An axial fan needs its bladed rotor: at least 490 m³/h in free air at 4,100 rpm, turning anticlockwise seen from the inlet. It is carried by a steel bell, 67 mm outside with a 5 mm corner, a 1.5 mm crown and five 4 mm holes at a radius of 26 mm. Heights are from the crown's inner face. The bell reaches down to -28 mm, and a ring magnet, 64 mm outside and 57.2 mm inside, has to stop at -7.5 mm within it. A bush is staked in the crown's centre afterwards, with a 12.5 mm head. The air bore's radius is 74.5 mm at the struts and grows slightly toward the inlet plane at +5.8 mm; the fixed motor base begins at -29.5 mm and its struts at -34.5 mm. The rotor must reach balance grade G6.3. Air is damp, up to 65 °C; 50,000 a year.

Glass-filled, flame-retardant PA6 is moulded straight over the bell, which centres the blades on it and needs no fasteners. Plastic runs through the bell's five holes, forms heads inside, and continues as ribs that stop the magnet at -7.5 mm.

Five twisted blades have a pitch of about 27 degrees at a radius of 53 mm. They move at 22.8 m/s there, so 22.8 × tan 27° × 0.0130 m² gives 0.15 m³/s, or about 540 m³/h, still to be tested. Seen along the axis the blades don't overlap, so the tool opens without slides. They are about 3 mm thick near the hub, and their edges are 1.4 mm high along the axis. Each weighs about 7 g and pulls with some 75 N, under 1 MPa at its root.

The tips run at 73.5 mm, 1 mm or more from the bore. Two rings of 15 pockets, in the hub's face and its lower rim, take balancing putty in two planes. A 26 mm eye leaves room to stake the bush.

The model, in CadQuery:

```python
"""Impeller. Blades at 34 to 22 degrees, for about 540 m3/h and 19 W at 4,100 rpm; moulded over the bell, and balanced in two planes."""

import cadquery as cq

DEPTH = 50.8
SHEETS = 28
SHEET_T = 0.5
STACK_Z = 21.5
STATOR_R = 28
AIR_GAP = 0.6
CROWN_Z, SKIRT, BELL_R, BELL_T, BELL_CORNER, MAGNET_H = 45, -28, 33.5, 1.5, 5, 18
HUB_R, HUB_TOP, HUB_EYE_R, HUB_DRAFT = 37.5, 4, 13, 0.35
BLADES, TIP_R, EDGE_T, KEY_R, KEY_D = 5, 73.5, 1.4, 26, 4
POCKETS, POCKET_W, FACE_POCKET, SKIRT_POCKET = 15, 12, (32.5, 35, 3), (BELL_R - 0.5, 35.6, 10)  # inner and outer radius, depth
SECTIONS = [(30, (-16, -27), (18, 0.5), 3.4, 3.2), (53, (-25, -27), (32, 0.5), 4.4, 2.8), (76, (-29, -26.5), (52, 0.5), 4.8, 2.4)]
STACK_TOP = STACK_Z + SHEETS * SHEET_T
MAGNET_R, MAGNET_TOP = STATOR_R + AIR_GAP, (STACK_Z + STACK_TOP + MAGNET_H) / 2 - CROWN_Z


def outline(*corners):
    """A polygon; a corner's third number is its radius."""
    points = [c[:2] for c in corners]
    shape = cq.Sketch().polygon(points + points[:1])
    for x, y, radius in (c for c in corners if len(c) == 3):
        shape = shape.vertices(cq.selectors.NearestToPointSelector((x, y, 0))).fillet(radius).reset()
    return shape


def turned(*corners):
    """An outline in (r, z), revolved about the axis."""
    return cq.Workplane("XZ").placeSketch(outline(*corners)).revolve()


def bar(x0, x1, *half):
    """A prism along x, whose section is symmetric about y = 0."""
    section = outline(*half, *[(-c[0], *c[1:]) for c in reversed(half)])
    return cq.Workplane("YZ", origin=(x0, 0, 0)).placeSketch(section).extrude(x1 - x0)


def around(count, body):
    """Copies of a body, evenly spaced about the axis."""
    shape = body.val()
    return cq.Workplane("XY").polarArray(0, 0, 360, count).eachpoint(lambda loc: shape.moved(loc))


def bell_form():
    """The solid within the bell's outer face."""
    return turned((0, SKIRT), (BELL_R, SKIRT), (BELL_R, BELL_T, BELL_CORNER), (0, BELL_T))


def blade(below=False):
    """One twisted, cambered blade along +x, or all that lies below its camber line."""
    wires = []
    for x, tail, nose, camber, thick in SECTIONS:
        tail, nose, edge = cq.Vector(*tail), cq.Vector(*nose), cq.Vector(0, EDGE_T / 2)
        chord = (nose - tail).normalized()
        normal = cq.Vector(-chord.y, chord.x)
        crown = (tail + nose) * 0.5 + normal * camber
        section = cq.Workplane("YZ", origin=(x, 0, 0))
        if below:
            tail, nose = tail + (tail - nose) * 0.015, nose + (nose - tail) * 0.015
            section = (
                section.moveTo(tail.x, tail.y)
                .threePointArc(crown, nose)
                .lineTo(nose.x + 2, SKIRT - 1)
                .lineTo(tail.x - 0.5, SKIRT - 1)
            )
        else:
            section = (
                section.moveTo(tail.x, tail.y + EDGE_T / 2)
                .threePointArc(crown + normal * (thick / 2), nose + edge)
                .lineTo(nose.x, nose.y - EDGE_T / 2)
                .threePointArc(crown - normal * (thick / 2), tail - edge)
            )
        wires.append(section.close().val())
    body = cq.Workplane(obj=cq.Solid.makeLoft(wires))
    if not below:
        body = body.intersect(cq.Workplane("XY").circle(TIP_R).extrude(DEPTH, both=True))
    return body


def pockets(inner, outer, depth):
    """A ring of pockets for balancing putty, open at z = 0; the putty is left out"""
    room = bar(inner - 2, outer + 1, (POCKET_W / 2, 0), (POCKET_W / 2 - 0.3, depth, 0.5))
    ring = turned((inner, 0), (outer, 0), (outer - 0.2, depth), (inner + 0.2, depth))
    return ring.intersect(around(POCKETS, room))


def hub_forms():
    """The hub draws toward the inlet, and under each blade toward the outlet."""
    above = turned((0, SKIRT), (HUB_R, SKIRT), (HUB_R - HUB_DRAFT, HUB_TOP, 2), (HUB_EYE_R + 0.5, HUB_TOP, 0.8), (HUB_EYE_R, BELL_T), (0, BELL_T))
    above = above.cut(pockets(*FACE_POCKET).rotate((0, 0, 0), (1, 0, 0), 180).translate((0, 0, HUB_TOP)))
    return above, turned((0, SKIRT), (HUB_R - 2 * HUB_DRAFT, SKIRT), (HUB_R - HUB_DRAFT, BELL_T), (0, BELL_T))


def key():
    """The plastic that runs through a hole of the bell, and forms a head inside it and a rib that stops the magnet."""
    wall = BELL_R - BELL_T
    rib = bar(KEY_R - 1, BELL_R, (1.2, MAGNET_TOP), (1.4, 0)).intersect(
        turned((KEY_R, 0), (MAGNET_R + 1, MAGNET_TOP), (wall, MAGNET_TOP), (wall, 0, BELL_CORNER - BELL_T))
    )
    pin = turned((0, -1.2), (KEY_D / 2 + 0.3, -1.2), (KEY_D / 2 + 0.45, 0), (KEY_D / 2, 0), (KEY_D / 2, BELL_T), (0, BELL_T))
    return rib.union(pin.translate((KEY_R, 0, 0)))


above, under = hub_forms()
impeller = (
    above.cut(around(BLADES, blade(below=True).cut(under)))
    .union(around(BLADES, blade()))
    .cut(bell_form())
    .cut(pockets(*SKIRT_POCKET).translate((0, 0, SKIRT)))
    .union(around(BLADES, key()))
)

result = impeller
```
